Each flat relay blade, 0.5 mm thick, 2.6 mm wide and 6.4 mm long, must find a spring contact that carries 10 A from it to a brass bar, at no more than about 7 N of insertion force; 4.5 million are needed a year. With depths from the face where the blade enters, the bar's end stands in line with the blade at 12.3 mm, is 1.21 mm thick and 2.4 or 3 mm wide, and may be soldered. The contact sits in a plastic cell that begins at 2 mm depth and is 2.5 mm across the blade's thickness; across its width the cell runs from 1.5 mm on one side of the axis to 2.6 mm on the other, where a ledge reaches in to 1.7 mm from the axis, ends at 9.3 mm depth and can hold the contact down when the blade is withdrawn.

Two leaves press on the blade from both sides, so the grip doesn't depend on the cell. They are 0.38 mm phosphor bronze, 2.7 mm wide, stamped and formed in a progressive die and tinned.

The leaves are bent 1.2 degrees past closed, so they rest preloaded on each other. I estimate 4.5 N per leaf on a blade, to be tested. Sliding friction is then about 2 x 4.5 x 0.3 = 2.7 N. Where a leaf leaves its root, 4.9 mm from the contact point, the stress is 4.5 x 4.9 / (2.7 x 0.38² / 6) = 340 MPa, which hard bronze bears.

A half-round bow joins the leaves on one side, between 9.5 and 12.3 mm depth. It takes the spring force, so the solder doesn't, and it sits under the cell's ledge.

Below it two tails straddle the bar for 2.2 mm. A dimple on each grips the bar and sets a solder gap of 0.15 mm.

The part in CadQuery (millimetres):

```python
"""Receptacle. Two preloaded leaves press on a blade with over 4 N each; their tails straddle the bar's end

The leaves are drawn closed, as they rest; each is formed 1.2 degrees further in.
"""

from math import radians, tan
import cadquery as cq

LEAF, LEAF_BEND, LEAF_WIDTH = 0.38, 1.6, 2.7
BOW_RADIUS, BOW_TOP, BOW_FOOT, TAIL_END = 2 * LEAF, -9.5, -12.3, -14.5  # the bow joins the leaves and takes their spring force
FLANK = BOW_RADIUS + LEAF / 2
LEAF_LINE = [(FLANK, TAIL_END), (FLANK, -9.2), (0.12, -4.3), (0.7, -3.3)]  # tail, root, waist, tip; spread by a blade, the tips stay clear of the cell
DIMPLE, DIMPLE_Z = (1.1, 1.5), (BOW_FOOT + TAIL_END) / 2  # on each tail: it grips the bar and sets the solder's gap
BAR = 1.21


def frustum(plane, size, height, taper):
    """A block that stands on the plane and narrows to this size."""
    spread = 2 * height * tan(radians(taper))
    return (
        cq.Workplane(plane)
        .rect(size[0] + spread, size[1] + spread)
        .extrude(height, taper=taper)
    )


def folded(line, thickness, radius, width):
    """Strip bent along a centre line in XZ that starts along Z, with one inside radius."""
    path = cq.Wire.makePolygon([cq.Vector(x, 0, z) for x, z in line]).fillet(radius + thickness / 2)
    x, z = line[0]
    return cq.Workplane("XY", origin=(x, 0, z)).rect(thickness, width).sweep(path)


def dimple(x):
    """Dimple that rises from x towards the bar."""
    plane = cq.Plane(origin=(x, 0, DIMPLE_Z), xDir=(0, 0, 1), normal=(-1, 0, 0))
    return frustum(plane, DIMPLE, rise, 45)


rise = BOW_RADIUS - BAR / 2
leaf = (
    folded(LEAF_LINE, LEAF, LEAF_BEND, LEAF_WIDTH)
    .union(dimple(BOW_RADIUS))
    .cut(dimple(BOW_RADIUS + LEAF))
)
bow = (
    cq.Workplane("XZ", origin=(0, LEAF_WIDTH / 2, 0))
    .moveTo(BOW_RADIUS, BOW_FOOT)
    .rect(LEAF, BOW_TOP - BOW_FOOT, centered=False)
    .revolve(180, (0, 0, 0), (0, 1, 0))
)

result = leaf.union(leaf.mirror("YZ")).union(bow)
```
